Fixing a drone's thin plastic dome to its flat deck takes four of these, 160 a year. The dome is 1.1 mm thick and leans inward by 25° from the vertical where the part sits. Take as datum the line where the dome's inner face meets the deck's top. The dome has a 3.2 mm hole, square to its skin, 8 mm above the deck. The deck is 2 mm thick, with two 3.2 mm holes 11 mm inward of the datum and 16 mm apart. Air loads are a few newtons at each part. The dome comes off for service, so its screw is undone now and then. Sunlight heats the dome.

A flat skin on a slanting side needs a seat at the same slant, or the screw would pull a dent into it. The lug is therefore a small wedge-faced block: its outer face leans 25° and gives the 1.1 mm dome a backing 24 mm wide.

It is 14 mm high and 16 mm deep. That leaves room for a 2.3 mm pilot, 9.5 mm deep and square to the slanting face, so a tapping screw gets a long grip that survives repeated use. Two more pilots, 9 mm deep, take screws from under the deck. They lie 8 mm either side of the dome's screw and so miss it, and two of them keep the lug from turning.

The top inner corner is cut away by 4 mm. ASA suits the sun, and the block prints on its flat base without supports.

The part in CadQuery (millimetres):

```python
"""Dome lug."""

import math
import cadquery as cq

TAPPING_PILOT = 2.3
DOME_LEAN = 25
LUG_W = 24
LUG_H = 14
LUG_DEPTH = 17
LUG_SCREW_Z = 8
LUG_FEET = (-11, 8)
LUG_SCREW = cq.Plane(
    origin=(-LUG_SCREW_Z * math.tan(math.radians(DOME_LEAN)), 0, LUG_SCREW_Z),
    xDir=(0, 1, 0),
    normal=(math.cos(math.radians(DOME_LEAN)), 0, math.sin(math.radians(DOME_LEAN))),
)  # on the lug's slanted face, z outward
LUG_HOLES = [(LUG_FEET[0], side * LUG_FEET[1]) for side in (-1, 1)]

lean = math.tan(math.radians(DOME_LEAN))
lug = (
    cq.Workplane("XZ")
    .polyline([
        (-2 * lean, 0),
        (-2 * lean, 2),
        (-LUG_H * lean, LUG_H),
        (-LUG_DEPTH + 4, LUG_H),
        (-LUG_DEPTH, LUG_H - 4),
        (-LUG_DEPTH, 0),
    ])
    .close()
    .extrude(LUG_W / 2, both=True)
)
lug = lug.cut(cq.Workplane(LUG_SCREW).circle(TAPPING_PILOT / 2).extrude(-9.5))
lug = lug.cut(cq.Workplane("XY").pushPoints(LUG_HOLES).circle(TAPPING_PILOT / 2).extrude(9))

result = lug
```
